- Job: the removable rear wall of a battery box that hangs on a portable machine. It also carries the main switch and the air inlet.
- Datum: the middle of the box's top edge, seen from behind.
- Box: 220 mm wide and 150 mm high, with a flat frame 10 mm wide all round. Ten M4 threads run 5.5 mm in from the edges: four along the top, four along the bottom and one halfway up each side. A 1 mm gasket lies between.
- Battery: from 65 mm on the switch side to 85 mm on the other, 37 to 131 mm down, and 11 mm ahead of the lid.
- A circuit board beside the battery reaches 102 mm down; a steel weight starts 126 mm down.
- Main switch: M16 thread, 26 mm deep with its terminals.
- Inlet: M20 vent fitting, as low as practical; the outlet is under the roof.
- Rain and knocks. 600 a year.

A flat plate is enough, since the frame carries the gasket and the threads. I use 5052-H32, 3 mm thick, laser-cut to 220 × 150 mm and powder coated. Ten 4.5 mm holes follow the frame, so no gap between screws is longer than 70 mm and the gasket is pressed evenly.

The switch is too deep to stand behind the battery. It goes beside it, 86 mm from the middle and 114 mm down, in the pocket under the circuit board and above the weight. Its hole is 16.2 mm.

The vent is shallow. It reaches only 5 mm past the plate, so it can sit behind the battery and still leave air in front of it. Its 20.2 mm hole is 120 mm down, which lets fresh air enter low and sweep up to the outlet.

All holes are cut with the outline, in one operation.

The part in build123d (millimetres):

```python
"""Box lid."""

from build123d import *

CLEAR = {2.5: 2.7, 3: 3.4, 4: 4.5, 5: 5.5, 6: 6.6, 8: 9}  # clearance holes
BOX_W = 220
BOX_H = 150
SHEET = 3
FRAME_W = 10
FRAME_SCREW = 5.5
BOX_SCREWS = [((BOX_W - 2 * FRAME_SCREW) * (i / 3 - 0.5), (BOX_H - 2 * FRAME_SCREW) * (k - 1) / 2 - BOX_H / 2) for i in range(4) for k in range(3) if k != 1 or i in (0, 3)]
BOX_SWITCH = (-86, -114)
VENT_D = 20
VENT_LOW = (-52, -120)
BASE = (Align.CENTER, Align.CENTER, Align.MIN)
X = Vector(1, 0, 0)


def hole(at, along, d, depth, lead=0):
    with Locations(Plane(at, z_dir=along)):
        Cylinder(d / 2, depth, align=BASE, mode=Mode.SUBTRACT)
        if lead:
            Cone(d / 2 + lead, d / 2, lead, align=BASE, mode=Mode.SUBTRACT)


def across(x):
    """The upright plane at x, drawn in y and z."""
    return Plane.YZ.offset(x)


def box_end(t, screw, open_middle=True):
    """A plate on the box's rear; x = 0 is its rear face, and y runs to the left, seen from behind."""
    with BuildPart() as p:
        with BuildSketch(across(0)):
            with Locations((0, -BOX_H / 2)):
                RectangleRounded(BOX_W, BOX_H, 1)
                if open_middle:
                    RectangleRounded(BOX_W - 2 * FRAME_W, BOX_H - 2 * FRAME_W, 2, mode=Mode.SUBTRACT)
            with Locations(*BOX_SCREWS):
                Circle(screw / 2, mode=Mode.SUBTRACT)
        extrude(amount=t)
    return p.part


with BuildPart() as p:
    add(box_end(SHEET, CLEAR[4], open_middle=False))
    hole((0, *BOX_SWITCH), X, 16.2, SHEET)
    hole((0, *VENT_LOW), X, VENT_D + 0.2, SHEET)

result = p.part
```
